The top of a robot vacuum cleaner has to close it at 85 mm over the floor and take a lift-out dust bin. Positions (right, forward) count from the middle, 140 mm behind the front edge. The bin is 152 mm wide, from -62 to 53, with its floor at 14.2 mm height and sides drafted by 1.5°. Its 2 mm lid lies flush with the top.

The bin's air ports lean by 20°: 60 wide at 42 to 54 mm height in front, 54 wide at 66 to 75.6 behind. Seals 3 mm thick, to be squeezed by a quarter, close them. An M6 spring plunger at (25, 66) lifts the bin with 15 N against a latch bolt that catches under the shell at 78 forward. Posts for screws from below end at 60 mm height, at (±73.2, 35.4), (-53.6, 62) and (±68.1, -67.1). The fan's duct hangs under the top by two screws at (±36, -82), with its lugs' upper faces at 64.7 mm height. The bin's lid carries the latch, a magnet at (-25, 68) for a Hall switch on the board below, and a magnet 10 x 2 mm at (0, -88) that needs a mate in the top. The bumper round the front gives way by 3 mm. A touch display 118 x 16 mm shows through at 95 forward. 100,000 a year.

This is a visible surface that gets knocked and pressed, so it is PC-ABS. Deck and bin well are one moulding, which leaves no joint for dust between them.

The deck is 2.6 mm thick, with a 2.2 mm recess for the bin's lid. The well follows the bin with 2.6 mm walls and the same draft, so the bin is free as soon as it rises. Its port walls lean with the bin's faces at a gap of 2.25 mm, which squeezes the 3 mm seals by a quarter, and only at the end of the bin's way down. Two slides form the ports.

The plunger pushes off centre, so ribs in the well, low at the rear and high in front, keep the latched bin from tipping. Their play of 0.2 mm each would still let the lid's tail rise by 1 mm, so a pair of magnets holds it flush. The plunger cuts its thread in a boss 12.4 mm across. Long bosses reach down to the screw posts. The two at the rear stand under the visible deck, and their walls are over 2 mm thick. Bores that end at 81.2 mm height, like the others', would leave 3.8 mm of solid plastic in a 2.6 mm deck there, and sink marks on top. So these two bores run on to 83.4 mm, and a ring 1.5 mm wide and 1 mm deep thins the deck from below round each boss. Where boss and deck meet, the plastic is then 2.5 mm thick at most, no more than the deck itself. A shallow recess takes the display's lens over a window in the deck.

The part in FreeCAD (millimetres):

```python
"""Top shell."""

import math
import FreeCAD as App
import Part
from FreeCAD import Vector

HEIGHT = 85
PLAN_ARCS = (300, 500, 1500, 400)  # flank, cheek, front, tail
THIN = 2.2
WELL_WALL = 2.6
PILOT = 2.3
BOSS = 6.4
SMALL_PILOT = 1.75
SMALL_BOSS = 4.8
TOWER_Z = 60
SHELL_SCREWS = [(73.2, 35.4), (-73.2, 35.4), (-53.6, 62)]
BAY_FRAME = App.Placement(Vector(55, -74.6, 0), App.Rotation(Vector(0, 0, 1), 51.6))
BAY_SHELL_SCREW = (14, -5.6)
DECK = ((25, -101.5, 38), (112.8, 59.7, 45), (110.3, 100.2, 32))  # centre and radius of the right-hand corners, from the tail forward; drawn back by the bumper's travel
DECK_INSET, DECK_UNDER, SEAT_Z, LENS_T = 26.3, 82.4, 82.8, 1
DECK_SEAM = (-60, 0.6, 0.4)  # y, width, depth
SHIELD = [(26, -99, 15), (81, -36, 150), (112, 44, 40), (90, 82, 14)]
BIN = [(52, -62, 8), (76, -33, 8), (76, 13, 8), (54, 53, 8)]
BIN_WELL = [(52.4, -64, 9), (76.8, -33.4, 9), (76.8, 13.8, 9), (54.4, 55, 9)]
BIN_DRAFT = 1.5
BIN_FLOOR = 14.2
INLET = (30, 42, 54)
OUTLET = (27, 66, 75.6)
SEAL_WIDTH = 3
INLET_Y, OUTLET_Y, PORT_SLOPE, SLOPE_FOOT = 48.2, -64.9, 20, 37.5  # the bin's port faces lean, so that their seals touch in the last 2.2 only
SEAL_GAP = 2.25
WELL_RIB_X = 42
CATCH_Y = 77.4
MAGNET_AT, MAGNET = (-25, 68), (10, 5)  # 10 mT at the Hall switch
TAIL_MAGNET_AT, TAIL_MAGNET, TAIL_GAP = (0, -88), (10, 2), 0.4  # a pair holds the lid's tail flush with 8 N
EJECTOR_AT = (25, 66)
EJECTOR = (6, 20)
DUCT_Z, DUCT_LUG = 62.5, (36, -82)
DISPLAY_Z = 77.9
DISPLAY_T = 1
DISPLAY_SCREWS, DISPLAY_WINDOW = [(-64, 95), (64, 95)], (-59, 59, 87, 103)


def tan(degrees):
    return math.tan(math.radians(degrees))


def polar(radius, degrees, about=(0, 0)):
    return about[0] + radius * math.cos(math.radians(degrees)), about[1] + radius * math.sin(math.radians(degrees))


def bearing(a, b):
    return math.degrees(math.atan2(b[1] - a[1], b[0] - a[0]))


def rect(x0, x1, y0, y1, radius=0):
    return [(x0, y0, radius), (x1, y0, radius), (x1, y1, radius), (x0, y1, radius)]


def around(at, size, radius=0):
    return rect(at[0] - size[0] / 2, at[0] + size[0] / 2, at[1] - size[1] / 2, at[1] + size[1] / 2, radius)


def whole(half):
    """A symmetric outline from its right half."""
    return [*half, *[(-x, *rest) for x, *rest in reversed(half)]]


def rim(corners, z, grow=0):
    """The edges of an outline at height z, grown all round."""
    points = [Vector(c[0], c[1], z) for c in corners]
    hand = math.copysign(1, sum(a.x * b.y - a.y * b.x for a, b in zip(points, points[1:] + points[:1])))
    ends = []
    for k, p in enumerate(points):
        a, b = (p - points[k - 1]).normalize(), (points[(k + 1) % len(points)] - p).normalize()
        p = p + Vector(a.y + b.y, -a.x - b.x, 0) * (hand * grow / (1 + a.dot(b)))
        if len(corners[k]) < 3 or not corners[k][2]:
            ends.append((p,))
            continue
        radius, half = max(corners[k][2] + grow * math.copysign(1, hand * a.cross(b).z), 0.2), a.getAngle(b) / 2
        ends.append((p - a * (radius * math.tan(half)), p + (b - a).normalize() * (radius / math.cos(half) - radius), p + b * (radius * math.tan(half))))
    edges = []
    for here, there in zip(ends, ends[1:] + ends[:1]):
        if len(here) == 3:
            edges.append(Part.Arc(*here).toShape())
        if (there[0] - here[-1]).Length > 1e-5:
            edges.append(Part.makeLine(here[-1], there[0]))
    return edges


def pad(corners, z0, z1, grow=0, draft=1):
    """An outline at z0, drawn to z1; it narrows on the way by the draft."""
    first = rim(corners, z0, grow)
    if not draft:
        return Part.Face(Part.Wire(first)).extrude(Vector(0, 0, z1 - z0))
    last, sides = rim(corners, z1, grow - abs(z1 - z0) * tan(draft)), []
    for a, b in zip(first, last):
        a0, a1 = [v.Point for v in a.Vertexes]
        b0, b1 = [v.Point for v in b.Vertexes]
        if isinstance(a.Curve, Part.Circle):
            sides.append(Part.makeLine(a0, b0).revolve(a.Curve.Center, a.Curve.Axis, math.degrees(a.Length / a.Curve.Radius)))
        else:
            sides.append(Part.Face(Part.makePolygon([a0, a1, b1, b0, a0])))
    skin = Part.makeShell([*sides, Part.Face(Part.Wire(first)), Part.Face(Part.Wire(last))])
    skin.sewShape()
    return Part.Solid(skin)


def post(at, d, z0, z1, draft=0.5):
    """A round boss or pin, d across at z0."""
    base, axis, length = Vector(at[0], at[1], z0), Vector(0, 0, z1 - z0), abs(z1 - z0)
    return Part.makeCone(d / 2, d / 2 - length * tan(draft), length, base, axis) if draft else Part.makeCylinder(d / 2, length, base, axis)


def hole(at, d, z0, z1):
    return post(at, d, z0, z1, 0)


def slab(x0, x1, y0, y1, z0, z1):
    return Part.makeBox(abs(x1 - x0), abs(y1 - y0), abs(z1 - z0), Vector(min(x0, x1), min(y0, y1), min(z0, z1)))


def across(corners, x0, x1, grow=0):
    """A side outline (y, z), drawn across the robot."""
    return pad(corners, x0, x1, grow, 0).rotated(Vector(0, 0, 0), Vector(1, 1, 1), 120)


def ahead(corners, y0, y1, grow=0, draft=1):
    """A front outline (x, z), drawn along the robot."""
    return pad(corners, -y0, -y1, grow, draft).rotated(Vector(0, 0, 0), Vector(1, 0, 0), 90)


def both(*shapes):
    """Features of the right side, and their mirror images."""
    return [copy for shape in shapes for copy in (shape, shape.mirror(Vector(0, 0, 0), Vector(1, 0, 0)))]


def in_bay(at):
    return tuple(BAY_FRAME.multVec(Vector(at[0], at[1], 0)))[:2]


def plan_arcs(plan):
    """The twelve tangent arcs of a plan: centre, radius, first and last bearing."""
    corners, (flank, cheek, front, tail), sides = whole(plan), PLAN_ARCS, []
    for a, b, radius in zip(corners, corners[1:] + corners[:1], (flank, cheek, front, cheek, flank, tail)):
        base, to_a, to_b = math.dist(a[:2], b[:2]), radius - a[2], radius - b[2]
        centre = polar(to_a, bearing(a, b) + math.degrees(math.acos((to_a**2 + base**2 - to_b**2) / (2 * to_a * base))), a)
        sides.append((centre, radius, bearing(centre, a), bearing(centre, b)))
    return [arc for k, side in enumerate(sides) for arc in ((corners[k][:2], corners[k][2], sides[k - 1][3], side[2]), side)]


REAR_SHELL_SCREWS = whole([in_bay(BAY_SHELL_SCREW)])


def deck(z0, z1, inset=0):
    edges = []
    for centre, radius, first, last in plan_arcs(DECK):
        turn = (last - first) % 360
        points = [Vector(*polar(radius - DECK_INSET - inset, first + share * turn, centre), z0) for share in (0, 0.5, 1)]
        edges.append(Part.Arc(*points).toShape())
    return Part.Face(Part.Wire(edges)).extrude(Vector(0, 0, z1 - z0))


def lens(z0, z1, grow=0):
    """The display band, which wraps the front of the bin lid."""
    return deck(z0, z1, 2 - grow).cut(pad(whole(SHIELD), z0 - 1, z1 + 1, 2.5 - grow, 0)).cut(slab(-150, 150, -150, -6 - grow, z0 - 1, z1 + 1))


def port_face(size, y, z):
    """The y of a port's sloped face at height z; y is that of its middle."""
    return y + math.copysign(tan(PORT_SLOPE), y) * (z - sum(size[1:]) / 2)


def front_slope(grow):
    """What lies behind the face of the bin's inlet, and behind the wall under it."""
    knee = port_face(INLET, INLET_Y, SLOPE_FOOT)
    return across([(-100, 0), (knee - SLOPE_FOOT * tan(BIN_DRAFT), 0), (knee, SLOPE_FOOT), (port_face(INLET, INLET_Y, 90), 90), (-100, 90)], -90, 90, grow)


def rear_slope(grow):
    """What lies ahead of the face of the bin's outlet."""
    return across([*[(port_face(OUTLET, OUTLET_Y, z), z) for z in (90, 45)], (-50, 45), (-50, 90)], -50, 50, grow)


def bin_well(depth=0):
    half = OUTLET[0] + SEAL_WIDTH + 2
    bay = pad(rect(-half, half, -90, -55), SEAT_Z, 50, depth, BIN_DRAFT).common(rear_slope(SEAL_GAP + depth))
    return pad(whole(BIN_WELL), SEAT_Z, BIN_FLOOR - 0.4 - depth, depth, BIN_DRAFT).common(front_slope(SEAL_GAP + depth)).fuse(bay)


def well_ribs():
    """Low at the rear and high at the front, they keep the latched bin from tipping."""
    rear, front, lean = BIN[0][1], BIN[-1][1], lambda z: (SEAT_Z + 0.2 - z) * tan(BIN_DRAFT) - 0.2
    sides = [(rear - 4, 12), *[(rear + lean(z), z) for z in (12, 24)], (rear - 4, 38)], [(front + 4, 50), *[(front - lean(z), z) for z in (50, 78)], (front + 4, HEIGHT + 2)]
    blade = pad(around((WELL_RIB_X, 0), (WELL_WALL, 140)), 12, HEIGHT, draft=0.5).common(bin_well(1))
    return both(*[across(side, 0, 60).common(blade) for side in sides])


def port(size, y0, y1, grow=0, draft=1):
    half, z0, z1 = size
    return ahead(rect(-half, half, z0, z1, 2), y0, y1, grow, draft)


def well_ports():
    return [port(INLET, 58, 46), port(OUTLET, -75, -62)]


shell = deck(DECK_UNDER, HEIGHT).fuse([pad(whole(SHIELD), SEAT_Z - 2, SEAT_Z, 2.3, 0), bin_well(WELL_WALL)])
shell = shell.cut([pad(whole(SHIELD), SEAT_Z, HEIGHT + 1, 0.3, 0), bin_well(), lens(HEIGHT - LENS_T, HEIGHT + 1, 0.2)])
shell = shell.cut(pad(around((0, DECK_SEAM[0]), (240, DECK_SEAM[1])), HEIGHT - DECK_SEAM[2], HEIGHT + 1, draft=-5))
shell = shell.fuse(well_ribs())
# bosses, the tail magnet's cup and openings
(d, t), low = TAIL_MAGNET, SEAT_Z + 0.2 - TAIL_MAGNET[1] - TAIL_GAP
shell = shell.fuse([post(TAIL_MAGNET_AT, d + 8, SEAT_Z - 1, low - 1.2, 1), post(TAIL_MAGNET_AT, d + 3, low, low - t - 1, 1)])
shell = shell.cut([post(TAIL_MAGNET_AT, d + 5, HEIGHT, low, 1), hole(TAIL_MAGNET_AT, d + 0.2, low - t, HEIGHT)])
bosses = [(at, TOWER_Z, SEAT_Z) for at in SHELL_SCREWS] + [(at, DUCT_Z + THIN, SEAT_Z) for at in whole([DUCT_LUG])]
bosses += [(at, TOWER_Z, HEIGHT) for at in REAR_SHELL_SCREWS]  # under the visible deck
shell = shell.cut([post(at, BOSS + 3.2, DECK_UNDER - 1, HEIGHT - 1.6) for at in REAR_SHELL_SCREWS])  # thins the deck round them, against sink marks
shell = shell.fuse([post(at, BOSS - 0.2, z, top - 0.2, -0.5) for at, z, top in bosses] + [post(at, SMALL_BOSS, DISPLAY_Z + DISPLAY_T, DECK_UNDER + 0.2, -1) for at in DISPLAY_SCREWS])
shell = shell.cut([post(at, PILOT, z, top - 1.6) for at, z, top in bosses] + [hole(at, SMALL_PILOT, DISPLAY_Z, HEIGHT) for at in DISPLAY_SCREWS])
shell = shell.fuse(post(EJECTOR_AT, 2 * EJECTOR[0] + 0.4, SEAT_Z - 1, SEAT_Z - 12, 1))
shell = shell.cut([*well_ports(), hole(EJECTOR_AT, EJECTOR[0] - 0.8, SEAT_Z - 13, HEIGHT), pad(rect(*DISPLAY_WINDOW, 2), 80, 86, draft=0), pad(rect(MAGNET_AT[0] - MAGNET[0] / 2 - 2.5, 18, 57.5, CATCH_Y, 1), 80, 86, draft=0)])

result = shell.removeSplitter()
Part.show(result)
```
